- Supports a rubber track from inside on its front ramp, between the raised idler and the first road wheel, when the robot meets a step.
- Turns on one sealed 6201 bearing (12 x 32 x 10), which sits 28 to 38 mm from the track's middle plane on a fixed axle.
- The belt's smooth inner face passes 22 mm from the axle's centre. Its edge lugs begin 43 mm from the middle plane; the frame's screw heads end at 20.3 mm.
- The first road wheel, 80 mm across, swings to within 63 mm of this axle, centre to centre.
- Load: 200 N with the robot's weight on the ramp, 600 N in a bump, at about 600 rpm.
- Mud, water, -20 to 50 °C.
- 240 are needed a year.

The belt's distance sets the diameter at 44 mm, which leaves 1 mm to the road wheel at its closest. The roller is 20 mm wide and lies from 22 to 42 mm, so it clears the screw heads and guides the edge lugs with 1 mm of play.

I turn it from acetal, which doesn't corrode and runs quietly on rubber. Tread, bearing seat and groove are cut in one chucking, so they run true.

Acetal grows more than steel: 32 x 0.0001 x 30 K is about 0.1 mm at 50 °C. The seat is therefore bored 0.18 mm under the bearing, and some 0.08 mm of grip remains when hot. A 3 mm web stops the bearing on one side, and a groove for a 32 mm circlip holds it on the other. About 6 mm of plastic stays over the ring, and 5 mm over the groove. The back is dished 3 mm deep inside the rim.

The model, in CadQuery:

```python
"""Guide roller. Z is its axis and points away from the track's middle plane; z = 0 is its dished back, 22 mm from that plane."""

import cadquery as cq

WHEEL_PRESS = 0.18  # a bearing over its acetal wheel, whose seat outgrows the ring by 0.1 at 50 C
GUIDE_ROLLER_D = 44
WHEEL_W = 20
BEARING_D, BEARING_W, BEARING_DEPTH = 32, 10, 6

CLIP_GROOVE = {32: (33.7, 1.3, 1.2), 42: (44.5, 1.85, 1.75)}  # DIN 472: groove diameter and width, ring thickness
d = GUIDE_ROLLER_D

r, seat, clip = d / 2, (BEARING_D - WHEEL_PRESS) / 2, BEARING_DEPTH + BEARING_W
groove, width, _ = CLIP_GROOVE[BEARING_D]

result = (
    cq.Workplane("XZ")
    .moveTo(13.5, 3)
    .lineTo(r - 7, 3)
    .lineTo(r - 7, 0)
    .lineTo(r - 2, 0)
    .tangentArcPoint((r, 2), relative=False)
    .lineTo(r, WHEEL_W - 2)
    .tangentArcPoint((r - 2, WHEEL_W), relative=False)
    .lineTo(seat + 0.5, WHEEL_W)
    .lineTo(seat, WHEEL_W - 0.5)
    .lineTo(seat, clip + width)
    .lineTo(groove / 2, clip + width)
    .lineTo(groove / 2, clip)
    .lineTo(seat, clip)
    .lineTo(seat, BEARING_DEPTH)
    .lineTo(13.5, BEARING_DEPTH)
    .close()
    .revolve(360, (0, 0, 0), (0, 1, 0))
)
```
